A robot's 1.6 kg teach pendant is parked on the back of a cabinet and lifted out by hand many times a day. Datum, in mm: the panel's outer face and the middle of the pendant's underside.

- Pendant: 300 wide, 231 high, its body from 12.3 to 42.3 off the panel; a grip on its back reaches in to 3.3.
- The screen starts 27.5 above the underside.
- The lead leaves the front 128 to one side, 14.5 up, in a sleeve 14 across.
- Two M5 studs at ±40, height 120, pass through the holder into the panel; their shoulders, 6 across, seat on the holder, and their heads catch slots in the pendant's back.
- A cable gland below reaches up to −2.8.
- Someone may lean on the pendant with 100 N.
- One per machine, 300 a year.

One strip of 2 mm mild steel, laser-cut and bent, makes back, shelf and lip without a joint. The back lies flat on the panel, leaves 1.3 mm to the pendant's grip and rises 140 mm, so the studs' 5.2 mm holes sit 20 mm below its edge. The usual 5.5 mm is too wide for the studs' 6 mm shoulders: a stud that sits to one side has no seat left on the other. 5.2 mm leaves at least 0.3 mm all round.

The shelf's top is at the pendant's underside and its bottom 0.8 mm above the gland. The lip stands 0.2 mm in front of the pendant. Its upper part leans outward by 30° to lead the pendant in, and ends just under 27 mm up, below the screen. Square corners can cut the hands that lift the pendant, so the lip's are rounded to 5 mm, and all the strip's edges are deburred.

The strip is 200 mm wide. That supports two thirds of the pendant but stops 21 mm short of the lead's sleeve, which a wider lip would hit. With 100 N and the pendant's own 16 N on the shelf, about 25 mm from the back, the bend sees 2.9 N m, or 22 MPa.

The model, in CadQuery:

```python
"""Pendant holder."""

import math
import cadquery as cq

PANEL_T = 2
TRIM_T = 3
PENDANT = (300, 231, 30)
PENDANT_GRIP = 9
HOLDER_W = 200
HOLDER_SCREWS = (40, 120)
STUD_HOLE = 5.2  # leaves the studs' 6 mm shoulders a seat all round
LIP_CORNER = 5  # hands pass here; all edges are deburred too


def polar(r, degrees):
    return r * math.cos(math.radians(degrees)), r * math.sin(math.radians(degrees))


PENDANT_BACK = TRIM_T + 0.3 + PENDANT_GRIP
HOLDER_DEPTH = PENDANT_BACK + PENDANT[2] + 0.2 + PANEL_T / 2

width = HOLDER_W
t = PANEL_T
top = HOLDER_SCREWS[1] + 20
front_in, front_out = HOLDER_DEPTH - t / 2, HOLDER_DEPTH + t / 2

# the flared lip leads the pendant in
lip_x, lip_z = polar(12, 60)
tip_x, tip_z = HOLDER_DEPTH + lip_x, 16 + lip_z
dx, dz = polar(t / 2, 150)
miter = t / 2 * math.tan(math.radians(15))

inside = [(t, top), (t, 0), (front_in, 0), (front_in, 16 + miter), (tip_x + dx, tip_z + dz)]
outside = [(0, top), (0, -t), (front_out, -t), (front_out, 16 - miter), (tip_x - dx, tip_z - dz)]

strip = cq.Workplane("XZ").polyline(inside + outside[::-1]).close().extrude(width / 2, both=True)

# bends: the lip turns the other way
bends = [
    (inside[1], t), (inside[2], t), (outside[3], t),
    (outside[1], 2 * t), (outside[2], 2 * t), (inside[3], 2 * t),
]
for (x, z), radius in bends:
    strip = strip.edges(cq.selectors.NearestToPointSelector((x, 0, z))).fillet(radius)

screws = (
    cq.Workplane("YZ")
    .pushPoints([(s * HOLDER_SCREWS[0], HOLDER_SCREWS[1]) for s in (-1, 1)])
    .circle(STUD_HOLE / 2)
    .extrude(PANEL_T)
)
strip = strip.cut(screws)

# the short edges of the lip's end
result = strip.faces(">X").edges("<Y or >Y").fillet(LIP_CORNER)
```
